A customer's single-board computer lies on a desk and needs a lid with walls. Datum: middle of the case's underside, z up.

- Board: 72 x 122 mm, top at z 6.2, holes 3.4 mm on 62 x 112 mm. It must be clamped.
- A floor, 77.4 x 127.4 mm, closes the case from below. Its M3 screws pass the board's holes, tips at z 12.3.
- Plugs at the +y end: barrel grip 9.5 mm across, axis x -17, z 12.7; USB grip 16 x 8 mm, middle x 3, z 9.8. Both must go in after the case is shut.
- The socket row at x -32.5 (y 6 to 42) stays reachable.
- A small board, x 13.6 to 25.4 and y 4.5 to 53.2, top at z 18.4, is plugged on a row at x 15.8 (y 6 to 51), its pins reaching z 20.2. It must not work loose. Its connector, 12.4 mm in y and 5.8 mm in x, stands near (21, 29) and takes a plug from above.
- Up to 6 W of heat.
- 20 a year.

For 20 a year I print it in PETG, lying on its lid, so that walls and posts rise without support.

The outside is 82 x 132 x 21 mm with 2 mm walls, which leaves 0.3 mm round the floor. The lid's underside is at z 19, only 0.6 mm above the small board, so the lid itself keeps that board plugged in.

Four 8 mm posts come down to z 6.2 and press the computer board against the floor. Each has a 4 mm hole, 8 mm deep, for an M3 insert with room for the screw tip beyond.

Two notches in the end wall, 12 and 18 mm wide, run up from the bottom edge. The lid drops over the sockets, and the plugs have at least 0.7 mm all round. A 4.6 mm wide slot opens the first socket row. A second one clears the small board's pins and widens into a window for the connector. The first slot also lets heat out, together with four 3.6 mm vents; the small board, 0.6 mm below the lid, all but closes the second.

The part in CadQuery (millimetres):

```python
"""Computer cover."""

import cadquery as cq

M3 = 3
INSERT_L = 4
INSERT_WALL = 0.5
BED_EDGE = 0.4
PORT_PLAY = 0.6
JACK_NOTCH = 12
PCB_T = 1.6
JACK_AXIS = 6.5
SHIELD_SOCKETS = {"pan": (26, 3), "tilt": (12, 3), "link": (41, 4)}  # y, ways
XH_PITCH = 2.5
XH_END = 2.45  # from the outer pins to the shroud's ends
XH_SIDES = (3.4, 2.35)  # from the pins to the plain and the slotted wall
CASE = (82, 132, 21)
CASE_WALL = 2
CASE_R = 1.5
CASE_SCREWS = (62, 112)
CASE_POST_D = 8
CASE_VENTS = (-36, -48, 8, 4, 3.6)  # x, middle y, pitch, count, diameter
CASE_SLOTS = ((-32.5, 27, 45), (15.8, 29, 49))  # x, y and length over the two rows of sockets
CASE_SLOT_W = 4.6
COMPUTER_R3_AT = (-35, 70)  # origin of the board's Uno R3 socket pattern
LINK_SOCKET_AT, LINK_WAYS = (41, 56.5), SHIELD_SOCKETS["link"][1]
COMPUTER_Z = 4.6
COMPUTER_JACK_X, COMPUTER_USB_X = -17, 3  # ports in the far wall
USB_A_GRIP = (16, 8, 20)
USB_A_AXIS = 3.6
UP = (True, True, False)


def corners(length, width):
    return [(i * length / 2, j * width / 2) for i in (-1, 1) for j in (-1, 1)]


def xh_width(ways):
    return (ways - 1) * XH_PITCH + 2 * XH_END


def computer_ports():
    """Middle, width and top of the two notches in the far wall of the computer case."""
    board = COMPUTER_Z + PCB_T
    return ((COMPUTER_JACK_X, JACK_NOTCH, board + JACK_AXIS + JACK_NOTCH / 2 - 0.5), (COMPUTER_USB_X, USB_A_GRIP[0] + 2, board + USB_A_AXIS + USB_A_GRIP[1] / 2 + 1))


width, length, height = CASE
vent_x, vent_y, vent_pitch, vents, vent_d = CASE_VENTS
cover = (
    cq.Workplane("XY")
    .box(width, length, height, centered=UP)
    .edges("|Z")
    .fillet(CASE_R)
    .faces(">Z")
    .edges()
    .chamfer(BED_EDGE)
    .cut(cq.Workplane("XY").box(width - 2 * CASE_WALL, length - 2 * CASE_WALL, height - CASE_WALL, centered=UP))
)

# posts bear on the board
posts = cq.Workplane("XY", origin=(0, 0, COMPUTER_Z + PCB_T)).pushPoints(corners(*CASE_SCREWS))
cover = cover.union(posts.circle(CASE_POST_D / 2).extrude(height - COMPUTER_Z - PCB_T))
cover = cover.cut(posts.circle(M3 / 2 + INSERT_WALL).extrude(2 * INSERT_L))

# four vents, and a slot over each row of sockets
roof = height - CASE_WALL
cover = cover.cut(
    cq.Workplane("XY", origin=(vent_x, vent_y, roof))
    .rarray(1, vent_pitch, 1, vents)
    .circle(vent_d / 2)
    .extrude(CASE_WALL)
)
for x, y, long in CASE_SLOTS:
    cover = cover.cut(
        cq.Workplane("XY", origin=(x, y, roof))
        .box(CASE_SLOT_W, long, CASE_WALL, centered=UP)
        .edges("|Z")
        .fillet(1)
    )

# window for the link socket
window_w = sum(XH_SIDES) + CASE_SLOT_W
window_x = COMPUTER_R3_AT[0] + LINK_SOCKET_AT[1] + XH_SIDES[1] + PORT_PLAY - window_w / 2
window_y = COMPUTER_R3_AT[1] - LINK_SOCKET_AT[0]
cover = cover.cut(
    cq.Workplane("XY", origin=(window_x, window_y, roof))
    .box(window_w, xh_width(LINK_WAYS) + 2 * PORT_PLAY, CASE_WALL, centered=UP)
)

for x, wide, top in computer_ports():
    cover = cover.cut(cq.Workplane("XY", origin=(x, length / 2, 0)).box(wide, 2 * CASE_WALL, top, centered=UP))

result = cover
```
